Background: a robot's wrist swings a tool plate through 90 degrees. This part turns in a fork, carries the plate and is driven by a link from an air cylinder.

Datum: the pivot's axis, in the middle of the fork. With the plate upright, y points away from the plate and z up.
- Fork: gap 16 mm; its rounded end has a radius of 18 mm about the pivot.
- Pivot pin: 10 mm, turns with this part and must be locked to it.
- Tool plate: 82 mm high, centred on the pivot, 8 mm thick. It has to clear the fork's end through the whole swing. Two M5 screws at z -20 and 8.
- Link: 6 mm thick, beside the middle plane, on a bush held by an M5 screw at y 22, z -22.
- The link pulls with up to 915 N, which makes 20 N m at the ends of the swing and 28 N m halfway, and pushes with up to 1,005 N. The plate carries 3 kg.
- 300 a year.

Hub, plate seat and crank all have to hold their positions to one another, so they are one piece, milled from 6061-T6 with the pivot reamed and the crank's thread cut in the same set-up.

The part is 15.6 mm wide, which leaves 0.2 mm on each side in the fork. The plate's seat lies 20 mm from the pivot, so the plate clears the fork's 18 mm end by 2 mm at every angle. It runs from z 16 down to the plate's lower edge at -41.

The crank takes only half the width, 7.8 mm, and the link runs in the other half, close to the middle. The link stays nearly upright, so across the arm its push is 711 N at the ends of the swing, but the full 1,005 N halfway. Even a bare arm 18 mm wide would then see 1,005 x 21 / (7.8 x 18² / 6) = 50 MPa at the hub, far below the 240 MPa or so at which 6061-T6 yields.

A threaded hole from the plate's seat to the bore takes a set screw that locks the pin. The tool plate then covers it.

The model, in build123d:

```python
"""Knuckle. Origin on the pivot, in the middle of the fork."""

import math
from collections import namedtuple
from build123d import *

X, Y, Z = Vector(1, 0, 0), Vector(0, 1, 0), Vector(0, 0, 1)
Thread = namedtuple("Thread", "pitch clear sink head high key")
M = {3: Thread(0.5, 3.4, 6.5, 5.5, 3, 2.5), 4: Thread(0.7, 4.5, 8, 7, 4, 3), 5: Thread(0.8, 5.5, 9.5, 8.5, 5, 4),
     6: Thread(1, 6.6, 11, 10, 6, 5), 8: Thread(1.25, 9, 14.5, 13, 8, 6), 10: Thread(1.5, 11, 17.5, 16, 10, 8)}
LEAD_IN = 0.5
Bearing = namedtuple("Bearing", "bore d w ring collar shoulder")
B6900 = Bearing(10, 22, 6, 13.8, 13.5, 19.5)
PIVOT_V = 66
PIVOT_Z = -78
CRANK = 22
CRANK_V, CRANK_Z = PIVOT_V - CRANK, PIVOT_Z - CRANK
KNUCKLE_W = 15.6
KNUCKLE_FACE = 20
TOOL_H = 82
TOOL_SCREW_ZS = (-20, 8)


def frame(at, z_dir=Z, x_dir=None):
    return Plane(origin=Vector(at), z_dir=z_dir, x_dir=x_dir).location


def rounds(points, way, d, length, mode=Mode.ADD):
    """Cylinders that start at the points and run along way."""
    with Locations(*[frame(p, way) for p in points]):
        Cylinder(d / 2, length, align=(Align.CENTER, Align.CENTER, Align.MIN), mode=mode)


def holes(points, way, d, depth):
    rounds(points, way, d, depth, Mode.SUBTRACT)


def tapped(points, way, size, depth):
    """Blind threads, drilled three pitches deeper."""
    holes(points, way, size, depth)
    holes(points, way, size - M[size].pitch, depth + 3 * M[size].pitch)


def seats(points, way, d, depth):
    """Reamed or bored holes with a lead-in."""
    holes(points, way, d, depth)
    with Locations(*[frame(p, way) for p in points]):
        Cone(d / 2 + LEAD_IN, d / 2, LEAD_IN, align=(Align.CENTER, Align.CENTER, Align.MIN), mode=Mode.SUBTRACT)


def prism(sketch, axis, start, end, mode=Mode.ADD):
    """The sketch run along an axis; its coordinates are the other two, in the order x, y, z."""
    plane, way = {"x": (Plane.YZ, X), "y": (Plane.XZ, Y), "z": (Plane.XY, Z)}[axis]
    extrude(Pos(way * start) * (plane * sketch), amount=end - start, dir=way, mode=mode)


def taut(wheels):
    """The outline of a band drawn anticlockwise round wheels (x, y, r); it leaves those of negative r outside."""
    runs = []
    for (x0, y0, r0), (x1, y1, r1) in zip(wheels, wheels[1:] + wheels[:1]):
        angle = math.atan2(y1 - y0, x1 - x0) - math.asin((r1 - r0) / math.hypot(x1 - x0, y1 - y0))
        left = Vector(-math.sin(angle), math.cos(angle))
        runs.append((Vector(x0, y0) - left * r0, Vector(x1, y1) - left * r1))
    with BuildSketch() as sketch:
        with BuildLine():
            for (a, b), (c, _) in zip(runs, runs[1:] + runs[:1]):
                Line(a, b)
                if (c - b).length > 1e-6:
                    TangentArc(b, c, tangent=b - a)
        make_face()
    return sketch.sketch


pin = (PIVOT_V - CRANK_V, CRANK_Z - PIVOT_Z)
face = [(-KNUCKLE_FACE, 16, 0), (-KNUCKLE_FACE, -TOOL_H / 2, 0), (4, -TOOL_H / 2, 0), (4, 4 - TOOL_H / 2, 0), (-5, 9 - TOOL_H / 2, -5)]
with BuildPart() as part:
    prism(taut([*face, (0, 0, 10)]), "x", -KNUCKLE_W / 2, KNUCKLE_W / 2)
    prism(taut([*face, (*pin, 7), (0, 0, 10)]), "x", -KNUCKLE_W / 2, 0)
    seats([(KNUCKLE_W / 2, 0, 0)], -X, B6900.bore, KNUCKLE_W)
    holes([(0, *pin)], -X, 5, KNUCKLE_W / 2)
    tapped([(0, -KNUCKLE_FACE, z) for z in TOOL_SCREW_ZS], Y, 5, 9.5)
    holes([(0, -KNUCKLE_FACE, 0)], Y, 5, KNUCKLE_FACE)  # for the set screw that locks the pin

result = part.part
```
